We need the upper platform of a small rolling drone, ten a year. It carries a computer below, a depth camera on top and a radio receiver under its left edge, about 120 g in all; a hard landing multiplies that by 3.6.

Datum: the vehicle's middle, x right, y forward, in mm.

- Four posts, 5 across and tapped M3, stand at (±40, ±22).
- The computer hangs from M2 standoffs at (±32, 23.5) and (±32, -27.5). Its cooler, 56 x 38 and centred on (0, -2), stands up past the platform and draws air from above.
- The camera holder has M2 threads at (±42, 35).
- The receiver holder has M2 threads at (-40, -9.5) and (-40, -15.5).

Propellers turn below the corners, so stay within x ±55 and y -40 to 50. Crashes will break some: keep it cheap.

Everything that this platform carries bolts to a flat face, so a flat plate is enough. I rout it from 1.5 mm phenolic laminate, which is cheap to replace and needs no tooling.

The load is small: 120 g at 3.6 times its weight is about 4 N. Each computer standoff sits 8 to 10 mm from a post, so most of that goes almost straight down and hardly bends the plate.

The outline is 96 x 74 mm, from y = -32 to 42, with 4 mm corners. That leaves 4.9 mm of material outside the camera holder's holes and keeps the plate small over the propellers. The window is 59 x 41 mm, 1.5 mm clear of the cooler all round, with 2.5 mm corners for the cutter. The narrowest strip beside it, at the rear, is 9.5 mm wide.

Holes are 3.2 mm for the M3 screws and 2.2 mm for the M2 ones, all drilled in the same set-up as the outline.

The part in build123d (millimetres):

```python
"""Top deck."""

from build123d import *

M2_CLEAR, M3_CLEAR = 2.2, 3.2
SLOT_FILLET = 2.5
UPPER_POST_X, UPPER_POST_Y = 40, 22
DECK_T = 1.5  # the plate's thickness
DECK_W, DECK_REAR, DECK_FRONT, DECK_FILLET, DECK_WINDOW = 96, -32, 42, 4, (59, 41)
COMPUTER_Y = -2
CARRIER_HOLES = (64, 51)
EAR_X = 42
EAR_Y = 35
RECEIVER_Y = -12.5
SEAT_SCREWS = 6


def corners(x, y, shift=0):
    return [(x, shift + y), (-x, shift + y), (-x, shift - y), (x, shift - y)]


def pair(x, y=0):
    return [(x, y), (-x, y)]


UPPER_POSTS = corners(UPPER_POST_X, UPPER_POST_Y)
HANGERS = corners(CARRIER_HOLES[0] / 2, CARRIER_HOLES[1] / 2, COMPUTER_Y)
EAR_HOLES = pair(EAR_X, EAR_Y)
SEAT_HOLES = [(-UPPER_POST_X, RECEIVER_Y + y) for y, _ in pair(SEAT_SCREWS / 2)]

with BuildPart() as deck:
    with BuildSketch():
        with Locations((0, (DECK_FRONT + DECK_REAR) / 2)):
            RectangleRounded(DECK_W, DECK_FRONT - DECK_REAR, DECK_FILLET)
        with Locations((0, COMPUTER_Y)):
            RectangleRounded(*DECK_WINDOW, SLOT_FILLET, mode=Mode.SUBTRACT)  # for the cooler
    extrude(amount=DECK_T)
    with Locations(*UPPER_POSTS):
        Hole(M3_CLEAR / 2)
    with Locations(*HANGERS, *EAR_HOLES, *SEAT_HOLES):
        Hole(M2_CLEAR / 2)

result = deck.part
```
